On a powered lifting suit, the right shoulder needs a shell that rests on the wearer through 8 mm of glued foam and also draws his chest upright when the hips push. It lies flat under a metal sheet that slopes down 20° toward the arm.

Datum is the middle of four M5 screws, 68 mm apart along the slope and 14 mm apart fore and aft. Each screw runs in a steel spacer 7 mm across, cut as long as the shell is thick. The sheet stays flat for 65 mm behind the datum and then curls down the back. In front, the shell has to follow the shoulder down onto the upper chest.

Both hip drives at rated torque make 68 N m. About 0.45 m above the hips that is 75 N on each side's chest part. Sweat is certain. Two a year.

A single curve is enough to get from the top of the shoulder to the chest, so this is flat ABS sheet, cut and bent hot over a form. It needs no mould and wipes clean of sweat.

The sheet is 5 mm thick. Behind the datum it runs 55 mm flat and stops 10 mm short of the curl. In front of the datum it runs 22 mm, bends 70° round an inside radius of 33 mm, and ends in a tongue 47 mm long.

The 75 N acts at the tongue's middle, about 46 mm below the flat. The weakest section is the front row of holes, where 95 mm of the 110 mm width is left: 75 × 46 / 396 mm³ is about 9 MPa, which is modest for ABS.

The four holes are 7.5 mm, so the screws clamp on the spacers and not on plastic that would creep. The tongue narrows to 72 mm, with large round corners.

CAD program (OpenSCAD, mm):

```openscad
// Shoulder pad right.

$fn = 192;

SHOULDER_Y = -30;
SWIVEL_BACK = 28;
BACK_Y = 144;
SLEEVE_D = 7;
SPAR = 25;
SPAR_BEND = 80;
YOKE_T = 1.5;
RAIL_W = 28;
RAIL_SCREWS = [for (x = [-8, -76], y = [-7, 7]) [x, y]];
PAD_X = -30;
PAD_T = 5;
PAD_W = 110;
PAD_ROLL = 38;  // outside radius of the bend
PAD_TONGUE = 47;
PAD_BEND = 70;  // angle between the flat and the tongue

BACK_FRONT = BACK_Y - SPAR / 2;
YOKE_ROLL = SPAR_BEND - SPAR / 2 - YOKE_T + 1;  // inside radius of the metal sheet's curl down the back
YOKE_FLAT = BACK_FRONT - SHOULDER_Y - SWIVEL_BACK - YOKE_ROLL - YOKE_T;  // the sheet's flat, from that curl to the middle of the screws

eps = 0.01;

function k_factor(radius, thickness) =
    radius <= thickness ? 0.38 : radius <= 3 * thickness ? 0.43 : 0.5;

// The developed length of a bend.
function bend_length(angle, radius, thickness) =
    angle * PI / 180 * (radius + k_factor(radius, thickness) * thickness);

// Stations along the flat blank, from the origin
front = RAIL_W / 2 + 8;
root = front + bend_length(PAD_BEND, PAD_ROLL - PAD_T, PAD_T);
tip = root + PAD_TONGUE;
back = -(YOKE_FLAT - 10);
edge = PAD_W / 2;

// A convex outline round circles [x, y, radius].
module outline(rounds) {
    hull()
        for (c = rounds)
            translate([c[0], c[1]]) circle(r = c[2]);
}

module blank() {
    difference() {
        outline([
            [back + 6, 6 - edge, 6],
            [root + 14, 30 - edge, 30],
            [tip - 14, 28 - edge, 14],
            [tip - 14, edge - 38, 14],
            [root + 1, edge - 8, 8],
            [back + 6, edge - 6, 6]
        ]);
        for (s = RAIL_SCREWS)
            translate([s[1], s[0] - PAD_X]) circle(d = SLEEVE_D + 0.5);
    }
}

// The part of the blank between two stations, as a plate that starts at x = from.
module strip(from, to) {
    linear_extrude(PAD_T)
        intersection() {
            blank();
            translate([from, -PAD_W]) square([to - from, 2 * PAD_W]);
        }
}

// The bend across the full width, running slightly into the plates at both ends.
module bend() {
    steps = 48;
    inner = PAD_ROLL - PAD_T;
    run = eps * [cos(PAD_BEND), sin(PAD_BEND)];
    function at(r, a) = [r * sin(a), PAD_ROLL - r * cos(a)];

    rotate([90, 0, 0])
        linear_extrude(PAD_W, center = true)
            polygon(concat(
                [[-eps, 0]],
                [for (i = [0:steps]) at(PAD_ROLL, PAD_BEND * i / steps)],
                [at(PAD_ROLL, PAD_BEND) + run, at(inner, PAD_BEND) + run],
                [for (i = [steps:-1:0]) at(inner, PAD_BEND * i / steps)],
                [[-eps, PAD_T]]
            ));
}

// x forward, z down, and y toward the arm.
// The origin is on the top face, 12 mm from the middle of the four screws toward the arm.
union() {
    strip(back - 1, front);

    translate([front, 0, 0]) bend();

    // The tongue draws the chest upright.
    translate([front, 0, PAD_ROLL])
        rotate([0, -PAD_BEND, 0])
            translate([-root, 0, -PAD_ROLL])
                strip(root, tip + 1);
}
```
